In a dial for a twelve-turn drive, this part shows how many whole turns have been made. Heights are from the panel.

- A pinion drives it: eight teeth, module 0.75, pressure angle 30°. Its axis is 12 mm from the dial's, and all its teeth reach from 6.2 to at least 8.9 mm high. It jumps a quarter turn for each turn of the knob.
- The zinc base offers a floor at 4.1 mm, and round it a kerb of 21.2 mm radius.
- A brake lever's boss stands up to 7.3 mm high, reaching 17.2 mm from the axis.
- The lid slopes above: its underside is at 8.0 mm over 21 mm radius, and at 9.6 mm over 17.7 mm.
- Marks are read through a 3 by 5 mm window centred 19.2 mm out.
- It moves by hand only, without oil.
- 3,000 a year.

The pinion jumps two teeth per turn. With forty teeth the ring steps 2/40 of a circle, 18°, so it has twenty places for twelve turns. The teeth point inward: pitch radius 15 mm, which is the pinion's 12 mm offset plus its own 3 mm.

Acetal slides dry on zinc, and a mould forms teeth and marks in one shot. A skirt with a 1.3 mm wall stands on the floor and runs inside the kerb with 0.15 mm of play all round, so the ring needs no hub or axle. The toothed rim lies between 7.6 and 8.9 mm, just over the brake's boss, and ends level with the top of the pinion's shorter teeth.

The outside slopes from 21 to 17.7 mm radius, following the lid, and faces the window. It carries twenty grooves, 0.3 mm wide and 0.15 mm deep. Numerals still have to be added beside them.

CAD program (build123d, mm):

```python
"""Counting ring."""

from math import acos, cos, pi, radians, sin, tan
from build123d import *

PLAY = 0.05  # draft: the skirt's outside is so much smaller in radius at its upper edge
LOOSE = 0.2
FLOOR_Z = 4.1
CAST_R = 0.4
TICK_W = 0.3
TICK_DEPTH = 0.15
LONG_TICK = 0.8
MODULE, PRESSURE_ANGLE, ADDENDUM, DEDENDUM, BACKLASH = 0.75, 30, 0.7, 0.85, 0.15
RING_TEETH = 40
ROOT_R = 0.2
RING_R, RING_WALL, RING_TEETH_Z, RING_TOP, RING_FACE_R, RING_EDGE_Z = 21.05, 1.3, 7.6, 8.9, 17.7, 7.5


def revolved(points):
    """A solid of revolution about z from (radius, z) corners; a third number rounds the corner."""
    with BuildPart() as body:
        with BuildSketch(Plane.XZ) as section:
            Polygon(*[point[:2] for point in points], align=None)
            for r, z, radius in (point for point in points if len(point) == 3):
                fillet(section.vertices().sort_by_distance((r, z))[0], radius)
        revolve(axis=Axis.Z)
    return body.part


def tooth(teeth, inner, outer, extra=0):
    """An involute tooth along +x between two radii, thicker than half a pitch by extra."""
    pitch_r, angle = MODULE * teeth / 2, radians(PRESSURE_ANGLE)
    flank = []
    for r in (inner, pitch_r, outer):
        roll = acos(min(1, pitch_r * cos(angle) / r))
        half = (pi * MODULE / 2 + extra) / (2 * pitch_r) + tan(angle) - angle - tan(roll) + roll
        flank.append((r * cos(half), r * sin(half)))
    other = [(x, -y) for x, y in flank]
    with BuildSketch() as outline:
        with BuildLine():
            ThreePointArc(*other)
            RadiusArc(other[2], flank[2], -outer)
            ThreePointArc(*flank[::-1])
            Line(flank[0], other[0])
        make_face()
    return outline.sketch


def tick(edge, top, share):
    """A groove up a conical scale, from its edge over a share of the way to its top."""
    (r0, z0), (r1, z1) = edge, [a + share * (b - a) for a, b in zip(edge, top)]
    with BuildPart() as mark:
        with BuildSketch(Plane.XZ):
            Polygon((r0, z0 - TICK_DEPTH), (r0 + TICK_W, z0 - TICK_DEPTH), (r1, z1 + 1), (r1, z1 - TICK_DEPTH), align=None)
        extrude(amount=TICK_W / 2, both=True)
    return mark.part


pitch_r = MODULE * RING_TEETH / 2
edge, top = (RING_R - PLAY, RING_EDGE_Z), (RING_FACE_R, RING_TOP)
space, mark = tooth(RING_TEETH, pitch_r - DEDENDUM, pitch_r + DEDENDUM, BACKLASH), tick(edge, top, LONG_TICK)
with BuildPart() as ring:
    add(revolved([(RING_R - RING_WALL, FLOOR_Z), (RING_R, FLOOR_Z), edge, top, (pitch_r - ADDENDUM, RING_TOP),
                  (pitch_r - ADDENDUM, RING_TEETH_Z), (RING_FACE_R - LOOSE, RING_TEETH_Z, CAST_R),
                  (RING_R - RING_WALL - LOOSE, RING_EDGE_Z - RING_WALL / 2, CAST_R)]))
    with BuildSketch() as spaces:
        with PolarLocations(0, RING_TEETH):
            add(space)
        fillet([v for v in spaces.vertices() if Vector(v).length > pitch_r], ROOT_R)
    extrude(amount=RING_TOP, mode=Mode.SUBTRACT)
    with PolarLocations(0, RING_TEETH // 2):
        add(mark, mode=Mode.SUBTRACT)

result = ring.part
```
